Design the longer of two links in a concealed door hinge. It joins the arm on the cabinet to the cup in the door, and also stops the door at full opening.

Take the arm's 4 mm rivet as datum, with x negative toward the cup.
- The arm is 13.0 mm wide inside, the cup 13.2 mm.
- The cup's pins lie at (−18.15, 0.88): 2.5 mm on the near side, 3.2 mm on the far side. Each reaches 2.2 mm in from the cup's wall.
- A second cup pin, 2.5 mm and right across, is 5 mm from these toward the rivet. At full opening it lies 3 degrees above the x direction; as the door shuts it swings down.
- Between the sides, a spring 10.6 mm wide and 7.3 mm across sits on the rivet, and a 6 mm wide link passes.
- At the end of closing, the cup's floor is 5.4 mm from the rivet's axis.

At full opening the link's sides land on the cup's end wall, whose top then slopes from about (−11, 2.2) to (−9, 1.6), and hold a 5 N m push on the door. 2,000,000 a year, greased, in kitchens.

With a spring and another link passing through the middle, this link has to be a channel: two cheeks joined by a back. It is folded from 1 mm S355 and is 12.8 mm wide, which leaves 10.8 mm inside for the spring. The cheeks are also the door's stop, so the link is case-hardened, then nickel-plated.

The back lies 5.3 mm from the rivet, just inside the cup's floor. Each cheek ends in a lug round its cup pin. Behind the lug its lower edge rises to 2.6 mm, and the second pin passes under it with about 0.2 mm left at full opening. That neck is 2.7 mm high and is the link's weak place; the stop load on it has to be tested.

Holes have 0.1 mm of play: 4.1 mm at the rivet, 2.6 mm in the near cheek, 3.3 mm in the far one. At the arm's end the back bends down into a hood over the spring. A panel and two shallow grooves are coined into the back.

The model, in CadQuery:

```python
"""Outer link."""

from math import cos, radians, sin, sqrt, tan
import cadquery as cq


def turned(point, angle):
    a = radians(angle)
    return cq.Vector(point.x * cos(a) - point.y * sin(a), point.x * sin(a) + point.y * cos(a))


FRONT_RIVET = cq.Vector(22.9, 18.2)
LOWER_PIN = cq.Vector(10.1, 5.3)
RIVET_D, PIN_D, STUB_D, PLAY = 4, 2.5, 3.2, 0.1
ARM_W = 15.4
CORNER_R = 0.7
OUTER_T, OUTER_W, OUTER_R, OUTER_TILT, OUTER_BACK = 1, 12.8, 1.8, 48, 5.3
HOOD_ROOT, HOOD_X, HOOD_ANGLE, HOOD_R, HOOD_L, HOOD_W = 0, 3.1, 48, 3, 3, 10.2
BEAD_X, BEAD_L, BEAD_Y, BEAD_R, BEAD_DEPTH = -9, 10.2, 2.5, 0.9, 0.3
PANEL_X, PANEL_W, PANEL_R, PANEL_DEPTH = -0.5, 8.6, 1.2, 0.1
OUTER_HOLES = [cq.Vector(0, 0), turned(LOWER_PIN - FRONT_RIVET, -OUTER_TILT)]
LUG, CHEEK_Z, CHEEK_TOP = 2.9, 2.6, OUTER_BACK - OUTER_R  # the cheeks' lugs, and their necks over the upper pin
WEB_END, OUTER_END, LUG_X, LUG_Z = OUTER_HOLES[1].x - 1.2, OUTER_HOLES[1].x - LUG, OUTER_HOLES[1].x + LUG, OUTER_HOLES[1].y - LUG
OUTER_SIDE = [(WEB_END + 5, OUTER_BACK + 1), (WEB_END, OUTER_BACK - 0.3), (WEB_END, OUTER_BACK - OUTER_T), (OUTER_END, CHEEK_TOP, 1),
              (OUTER_END, LUG_Z, 2.8), (LUG_X, LUG_Z, 2.8), (LUG_X, CHEEK_Z, 1.5), (-12, CHEEK_Z, 3), (-8, 1.35, 2), (-2.2, -3.5, 3.5),
              (4, -3.5, 3.4), (4, CHEEK_TOP, 3.4), (HOOD_ROOT, CHEEK_TOP), (HOOD_ROOT, OUTER_BACK + 1)]


def outline(corners):
    """A face from corners (x, y) or (x, y, radius)."""
    sketch = cq.Sketch().polygon([c[:2] for c in corners + corners[:1]])
    for x, y, *radius in corners:
        if radius:
            sketch = sketch.reset().vertices(cq.selectors.NearestToPointSelector((x, y, 0))).fillet(radius[0])
    return sketch.reset()


def cross_holes(centres, pin_d):
    return cq.Workplane("XZ").pushPoints(centres).circle((pin_d + PLAY) / 2).extrude(ARM_W, both=True)


def channel(side, width, radius):
    """A block with this side view and its long upper edges rounded."""
    return (
        cq.Workplane("XZ")
        .placeSketch(outline(side))
        .extrude(width / 2, both=True)
        .edges("(<Y or >Y) and (not (<X or >X or <Z))")
        .fillet(radius)
    )


def outer_form(under):
    """All that lies below the outer link's show face (under = 0) or its inside (under = thickness)."""
    knee = cq.Vector(HOOD_X - under * tan(radians(HOOD_ANGLE / 2)), OUTER_BACK - under)
    far = cq.Vector(9, knee.y - (9 - knee.x) * tan(radians(HOOD_ANGLE)))
    bead_z = OUTER_BACK + BEAD_R - BEAD_DEPTH
    form = channel([(OUTER_END - 4, -8), (far.x, -8), (far.x, far.y), (knee.x, knee.y, HOOD_R - under), (OUTER_END - 4, knee.y)],
                   OUTER_W - 2 * under, OUTER_R - under)
    if not under:  # a panel and two grooves are coined into the back
        panel_l = PANEL_X - OUTER_END + 2
        panel = (
            cq.Workplane("XY", origin=(PANEL_X - panel_l / 2, 0, OUTER_BACK))
            .box(panel_l, PANEL_W, 2 * PANEL_DEPTH)
            .edges("|Z")
            .fillet(PANEL_R)
        )
        form = form.cut(panel)
        end, mid = BEAD_L / 2, BEAD_R * sqrt(0.5)
        for y in (BEAD_Y, -BEAD_Y):
            bead = (
                cq.Workplane("XY", origin=(BEAD_X, y, bead_z))
                .moveTo(-end - BEAD_R, 0)
                .threePointArc((-end - mid, mid), (-end, BEAD_R))
                .lineTo(end, BEAD_R)
                .threePointArc((end + mid, mid), (end + BEAD_R, 0))
                .close()
                .revolve(360, (0, 0, 0), (1, 0, 0))
            )
            form = form.cut(bead)
    return form


# the cheeks, and the hood between them
cheeks = cq.Workplane("XZ").placeSketch(outline(OUTER_SIDE)).extrude(OUTER_W, both=True)
hood = (
    cq.Workplane("XY")
    .box(8, HOOD_W, 8)
    .edges("|Z")
    .fillet(CORNER_R)
    .translate((HOOD_L - 4, 0, 0))
    .rotate((0, 0, 0), (0, 1, 0), HOOD_ANGLE)
    .translate((HOOD_X, 0, OUTER_BACK))
)
trim = cheeks.union(hood)

stub = cq.Workplane("XZ").pushPoints(OUTER_HOLES[1:]).circle((STUB_D + PLAY) / 2).extrude(-OUTER_W)
link = (
    outer_form(0)
    .cut(outer_form(OUTER_T))
    .intersect(trim)
    .cut(cross_holes(OUTER_HOLES[:1], RIVET_D))
    .cut(cross_holes(OUTER_HOLES[1:], PIN_D))
    .cut(stub)
)

result = link
```
